The sweeping roller of a floor robot is driven at one end by a gear that stays on it when the user lifts it out. Distances run outboard from the outer face of the roller's end bearing.

- Shaft end: plastic, 4.02 mm at the bearing, tapering by 0.7° a side, 6.8 mm long; a flat 1.4 mm from the axis begins at 1 mm.
- Bearing: the inner ring is 5.6 mm across and turns with the roller; the outer ring, 7.4 mm inside, stands still.
- Gear case: a fixed wall from 0.6 to 2.4 mm, with a slot 7 mm wide round the shaft.
- Mate: a 22-tooth gear, module 0.6, 20°, no profile shift, 15.6 mm away, with teeth from 2.9 to 7.2 mm. A larger wheel on the same shaft begins at 7.25 mm and must not be pressed against. Endways the roller floats 0.3 mm each way and the mate 0.15 mm.
- Torque 0.012 N m, 0.055 N m when jammed; 1,100 rpm; dusty, no grease.
- Passes through a 20 mm wide slot in the floor.
- 50,000 a year.

The centre distance fixes the teeth: 2 x 15.6 / 0.6 = 52, less 22, gives 30. At 19.2 mm across the tips the gear still passes the 20 mm slot, and 30 teeth need no profile shift.

A jam puts 0.055 / 0.009 = 6.1 N on a tooth. Over 3.8 mm of width, with a form factor of 0.36, that is 7 MPa, light work for acetal, which also runs without grease.

The teeth lie from 3.0 to 6.8 mm, inside the mate's width and 0.45 mm short of the larger wheel. Both floats together just use that up, so at worst the two faces brush. A hub 5.8 mm across fills the 3 mm back to the bearing. It bears on the inner ring and stays clear of the outer one, and it has 0.6 mm to each side in the case's slot.

The bore is 3.96 mm and tapers, for a press fit on the shaft. Its flat begins 0.2 mm later than the shaft's and carries the torque. The gate is on the outboard face, away from the teeth. On a flat face its stub would catch on the larger wheel when the floats close the gap, so the gate lies in a dish 3 mm across and 0.5 mm deep, midway between the bore's flat and the teeth.

CAD program (FreeCAD, mm):

```python
"""Roller gear. Its z runs outboard along the roller's axis from the roller's middle; the bearing's outer face is at z = 74.6."""

import math
import FreeCAD as App
import Part
from FreeCAD import Vector

LEAD_IN = 0.3
CASE_DRAFT = 0.7  # degrees; tapers the bore
BEARING_BORE = 4
BEARING_W = 4
INNER_RING_D = 5.6
MODULE = 0.6
BACKLASH = 0.1
ROLLER_BEARING_X = 70.6
ROLLER_TEETH = 30
ROLLER_GEAR_X = (77.6, 81.4)
GATE_AT, GATE_DISH_D, GATE_SUNK = (4.8, 0), 3, 0.5  # a dish keeps the gate's stub off the larger wheel


def post(at, d, span, draft):
    """A drafted round post or bore, d across at span[0]."""
    length = abs(span[1] - span[0])
    end_r = d / 2 - length * math.tan(math.radians(draft))
    return Part.makeCone(d / 2, end_r, length, Vector(at[0], at[1], span[0]), Vector(0, 0, span[1] - span[0]))


def seat(at, d, span, draft):
    """A bore with a lead-in at span[0]."""
    mouth, end = span
    lead_in = post(at, d + 2 * LEAD_IN, (mouth, mouth + math.copysign(LEAD_IN + 0.2, end - mouth)), 40)
    return post(at, d, span, draft).fuse(lead_in)


def teeth(count):
    """An involute spur gear of 20 degrees pressure angle."""
    alpha, pitch = math.radians(20), MODULE * count / 2
    base, tip, root = pitch * math.cos(alpha), pitch + MODULE, pitch - MODULE * 1.25
    start = max(base, root)
    middle = (2 * start + tip) / 3

    def flank(k, side, r):
        roll = math.acos(min(base / r, 1))
        half = math.pi / 2 / count - BACKLASH / (4 * pitch) + math.tan(alpha) - alpha - math.tan(roll) + roll
        angle = 2 * math.pi * k / count + side * half
        return Vector(r * math.cos(angle), r * math.sin(angle), 0)

    edges = []
    for k in range(count):
        if base > root:
            edges.append(Part.makeLine(flank(k, -1, root), flank(k, -1, base)))
        edges.append(Part.Arc(*(flank(k, -1, r) for r in (start, middle, tip))).toShape())
        edges.append(Part.makeLine(flank(k, -1, tip), flank(k, 1, tip)))
        edges.append(Part.Arc(*(flank(k, 1, r) for r in (tip, middle, start))).toShape())
        if base > root:
            edges.append(Part.makeLine(flank(k, 1, base), flank(k, 1, root)))
        edges.append(Part.makeLine(flank(k, 1, root), flank(k + 1, -1, root)))
    return Part.Face(Part.Wire(edges))


(low, high), hub = ROLLER_GEAR_X, ROLLER_BEARING_X + BEARING_W
gear = teeth(ROLLER_TEETH).translated(Vector(0, 0, low)).extrude(Vector(0, 0, high - low))
gear = gear.fuse(Part.makeCylinder((INNER_RING_D + 0.2) / 2, low - hub, Vector(0, 0, hub))).removeSplitter()

flat = Part.makeBox(3 - 1.38, 6, high - hub - 1.2, Vector(1.38, -3, hub + 1.2))
gear = gear.cut(seat((0, 0), BEARING_BORE - 0.04, (hub, high), CASE_DRAFT).cut(flat))
gear = gear.cut(post(GATE_AT, GATE_DISH_D, (high, high - GATE_SUNK), 30))

result = gear
Part.show(result)
```
